The trigger of a spray gun hangs from a pivot and works two things at once: the paint needle and the air valve. Fingers pull about 80 mm below the pivot.

Datum: the pivot's centre, with the trigger at rest.
- Pivot pin: 6.9 mm.
- Needle pin: 6.9 mm, 18.5 below and 6.2 ahead, crossing from side to side.
- Gun body: 18 mm thick, passing between the trigger's sides. Its underside is 36.8 below the pivot.
- A steel push plate, 2 mm thick and 7 high, is fixed across the inside. Its rear face is 48.8 below and 10.7 ahead, leaning 12° with its top forward.

It swings 10° back. Forward, it should come to rest against the body after about 2° of free play.

A hard squeeze is 150 N at the fingers, all of it resisted at the needle pin. Gloved hands, paint and thinner. 20,000 a year.

Two sides joined by a finger face make a channel, which is natural presswork: blanked and formed from 1.5 mm S355 steel, then chromed. The pin holes are pierced after forming, so that they line up.

The sides stand 18.8 mm apart, which leaves 0.4 mm beside the body. Below it the channel narrows to about 16 mm for the fingers, with well-rounded bends, and the foot curls forward to keep them from slipping off.

Each side is a 12.4 mm wide strip at the pins, and 8.6 mm wide just above the finger face. That is the worst section: 150 N x 42 mm over 37 mm³ is 170 MPa, under half the yield of 355.

The front face begins 37.6 mm below the pivot, 0.8 mm under the body. Swung forward about 2°, its top edge meets the body and stops the trigger. The push plate is welded between the flat sides.

The model, in FreeCAD:

```python
"""Trigger, at rest. x runs back and z up; the brief's datum, the pivot's centre, is at x 45.2, z 18.8."""

import math
import FreeCAD as App
import Part
from FreeCAD import Vector

PIVOT = (45.2, 18.8)  # x, z
LIFTER = (39, 0.3)  # the trigger's lower pin
HALF = 9  # half thickness
PIN_D = 7
SHEET, FORK, BEND_R = 1.5, HALF + 0.4, 3.5
WEB = [(22, 35, 0), (22, -10, 8), (25.9, -16.5, 3), (20.3, -34, 7), (23.2, -40, 7), (22.6, -78.8, 15), (3, -84.1, 0)]
WIDTHS = [(FORK + SHEET, 40, 0), (FORK + SHEET, -41, 20), (8.3, -53, 20), (7.5, -95, 0)]  # half width, z
TOE = [(9.7, 8, 6), (17, 8, 0), (19, 15, 0), (60, 15, 0)]  # half of the plan: x, y
WEB_TOP, EYE_R = -18.8, 6.2
FLANK = [(28.9, -10.2, 4), (30.7, -14.6, 3), (30.6, WEB_TOP, 1.5), (15, WEB_TOP, 0), (15, -70, 0), (5, -80, 0), (5, -84.7, 0), (21, -82.5, 12),
         (31.6, -70.5, 20), (35.2, -45, 60), (35.2, -31, 30)]
PIN_PLAY = 0.1

XY = App.Rotation()
XZ = App.Rotation(Vector(1, 0, 0), 90)
YZ = App.Rotation(Vector(1, 1, 1), 120)


def outline(plane, origin, rows):
    """A face on the plane through corners (x, y, radius)."""
    bends = []
    for i, (x, y, r) in enumerate(rows):
        corner = Vector(x, y, 0)
        back = (Vector(*rows[i - 1][:2]) - corner).normalize()
        ahead = (Vector(*rows[(i + 1) % len(rows)][:2]) - corner).normalize()
        half = back.getAngle(ahead) / 2
        start = corner + back * (r / math.tan(half))
        middle = corner
        if r:
            middle = corner + (back + ahead).normalize() * (r / math.sin(half) - r)
        end = corner + ahead * (r / math.tan(half))
        bends.append((start, middle, end, r))
    edges = []
    for i, (start, middle, end, r) in enumerate(bends):
        edges.append(Part.LineSegment(bends[i - 1][2], start).toShape())
        if r:
            edges.append(Part.Arc(start, middle, end).toShape())
    face = Part.Face(Part.Wire(edges))
    face.Placement = App.Placement(Vector(*origin), plane)
    return face


def trigger_form(inset):
    """The solid that the trigger's outside lies on, or the one that far inside it."""
    side = outline(XZ, (0, 15, 0), WEB + [(WEB[-1][0], -100, 0), (70, -100, 0), (70, WEB[0][1], 0)])
    front = outline(YZ, (-80, 0, 0), WIDTHS + [(-w, z, r) for w, z, r in WIDTHS[::-1]])
    if inset:
        side, front = (face.makeOffset2D(-inset, join=2) for face in (side, front))
    form = side.extrude(Vector(0, -30, 0)).common(front.extrude(Vector(160, 0, 0)))
    bends = []
    for e in form.Edges:
        c = e.CenterOfMass
        if abs(c.y) > 5 and 6 < c.x < 36 and -86 < c.z < 25:
            bends.append(e)
    return form.makeFillet(BEND_R + SHEET - inset, bends)


def trigger_outline():
    """The trigger seen from the side."""
    eye = Vector(*PIVOT)
    up = (eye - Vector(*LIFTER)).normalize() * EYE_R
    across = up.cross(Vector(0, 0, 1))
    corners = [eye + up + across, eye + up - across]
    return outline(XZ, (0, 2 * FORK, 0), [(p.x, p.y, EYE_R - 0.1) for p in corners] + FLANK)


pins = [
    Part.makeCylinder((PIN_D + PIN_PLAY) / 2, 4 * FORK, Vector(x, 2 * FORK, z), Vector(0, -1, 0))
    for x, z in (PIVOT, LIFTER)
]

plan = outline(XY, (0, 0, -100), TOE + [(x, -y, r) for x, y, r in TOE[::-1]])

result = trigger_form(0).cut(trigger_form(SHEET))
result = result.common(trigger_outline().extrude(Vector(0, -4 * FORK, 0)))
result = result.common(plan.extrude(Vector(0, 0, 200)))
for pin in pins:
    result = result.cut(pin)

Part.show(result)
```
